We need the shelf that carries the rear lift cylinder and two post guides in a battery tug's drive bay; five a year. Take the cylinder's axis as datum. A bulkhead stands 80 mm behind it, and two upright side plates have their inner faces 315 mm to left and right. The shelf's top is level with the side plates' tops. All three can be welded to.

The cylinder is 130 mm round and hangs by a 150 mm square flange with four M12 screws on a 120 mm square. The guides sit 160 mm to either side of it. Each has an 85 mm body and a 130 mm flange with four M10 screws on a 108 mm circle.

The cylinder presses down with up to 86 kN. The posts also slide in two guides on a similar shelf further forward, so all four must stand parallel.

The load hangs only 80 mm from the bulkhead, so I treat the shelf as a short bracket welded along that edge. 86 kN x 80 mm = 6.9 kN m. From the 150 mm flange the load spreads at about 45 degrees, so it reaches some 310 mm of the edge. On a section 310 mm wide and 40 mm thick that gives 83 MPa, before the side plates help, and S355 of this thickness yields at 345. S355 plate, plasma-cut to 180 x 630 mm, does this.

Parallel posts settle the order of work. Welding would pull finished bores out of line, so the seats are bored after the shelf is in the bay, in one set-up with the other shelf's.

- The cylinder passes a 131 mm hole, with 0.5 mm all round.
- The guides locate in 85 mm bores. Spot faces of 132 mm, 1 mm deep, give their flanges a square seat.
- Lead-in chamfers on the top side help the units in from above.
- The M12 and M10 threads are cut straight into the plate, so no nuts are needed underneath.
- Four 6.6 mm holes hold the plate in the jig.

The cylinder's flange ends only 5 mm from the bulkhead, so an 8 mm fillet on top would reach 3 mm under the flange and keep it from seating. The top of the rear edge therefore has an 8 mm bevel at 45 degrees; the weld fills it and is ground flush. An 8 mm fillet runs underneath, along the loaded 310 mm. From there to the middle of the upper weld is 36 mm, so the 6.9 kN m pulls on that weld with 192 kN, or 77 MPa over 310 x 8 mm.

CAD program (build123d, mm):

```python
"""Rear shelf."""

import math
from build123d import *

RIGHT, LEFT = SIDES = (-1, 1)
DOWN = (Align.CENTER, Align.CENTER, Align.MAX)
CLEAR = {3: 3.2, 4: 4.5, 5: 5.5, 6: 6.6, 8: 9, 10: 11, 12: 13.5, 16: 17.5, 20: 21}  # clearance holes
LEAD = 1  # lead-in chamfers
BAY_REAR = -300
WEB_T = 30
WEB_Y = 345
SHELF_T, SHELF_EDGE, SPOT_FACE = 40, 120, (132, 1)  # the guides stand on spot faces: diameter, depth
WELD_BEVEL = 8  # on top of the edge at the bulkhead; its weld is ground flush, for the cylinder's flange to seat
RAM_X = 220
POST_Y = 160
RAM_D = 130
RAM_SCREWS = (120, 120)
GUIDE_D = 85
GUIDE_PCD = 108


def grid(span, at=(0, 0)):
    """The corners of a screw pattern; a span of 0 gives a pair."""
    return [(at[0] + x, at[1] + y) for x in sorted({-span[0] / 2, span[0] / 2}) for y in sorted({-span[1] / 2, span[1] / 2})]


def circle(pcd, count, at=(0, 0), start=None):
    """A bolt circle that straddles the axes unless a start angle is given."""
    turns = [math.radians(360 * k / count + (180 / count if start is None else start)) for k in range(count)]
    return [(at[0] + pcd / 2 * math.cos(a), at[1] + pcd / 2 * math.sin(a)) for a in turns]


def both(points):
    """A half outline on either side and its mirror image."""
    return [*points, *[(x, -y) for x, y in reversed(points) if y]]


def holes(points, d):
    """Round holes in the sketch at hand."""
    with Locations(points):
        Circle(d / 2, mode=Mode.SUBTRACT)


def lead_in(part, d, top_only=False):
    """Chamfers the mouths of the bores of one diameter."""
    mouths = part.edges().filter_by(GeomType.CIRCLE).filter_by(lambda e: abs(e.radius - d / 2) < 0.001)
    chamfer(mouths.group_by(Axis.Z)[-1] if top_only else mouths, LEAD)


TOOLING_D = CLEAR[6]
SHELF_TOOLING = grid((110, 560))
GUIDE_SEATS = [(0, s * POST_Y) for s in SIDES]
GUIDE_SCREWS = [p for at in GUIDE_SEATS for p in circle(GUIDE_PCD, 4, at)]
reach = -BAY_REAR - RAM_X

with BuildPart() as plate:
    with BuildSketch():
        Polygon(*both([(SHELF_EDGE - RAM_X, WEB_Y - WEB_T), (reach, WEB_Y - WEB_T)]), align=None)
        holes([(0, 0)], RAM_D + 1)
        holes(GUIDE_SEATS, GUIDE_D)
        holes(grid(RAM_SCREWS), 12)
        holes(GUIDE_SCREWS, 10)
        holes(SHELF_TOOLING, TOOLING_D)
    extrude(amount=SHELF_T)
    with Locations([(x, y, SHELF_T) for x, y in GUIDE_SEATS]):
        Cylinder(SPOT_FACE[0] / 2, SPOT_FACE[1], align=DOWN, mode=Mode.SUBTRACT)
    lead_in(plate, RAM_D + 1, top_only=True)
    lead_in(plate, GUIDE_D, top_only=True)
    chamfer(plate.edges().filter_by(Axis.Y).group_by(Axis.Z)[-1].sort_by(Axis.X)[-1], WELD_BEVEL)

result = plate.part
```
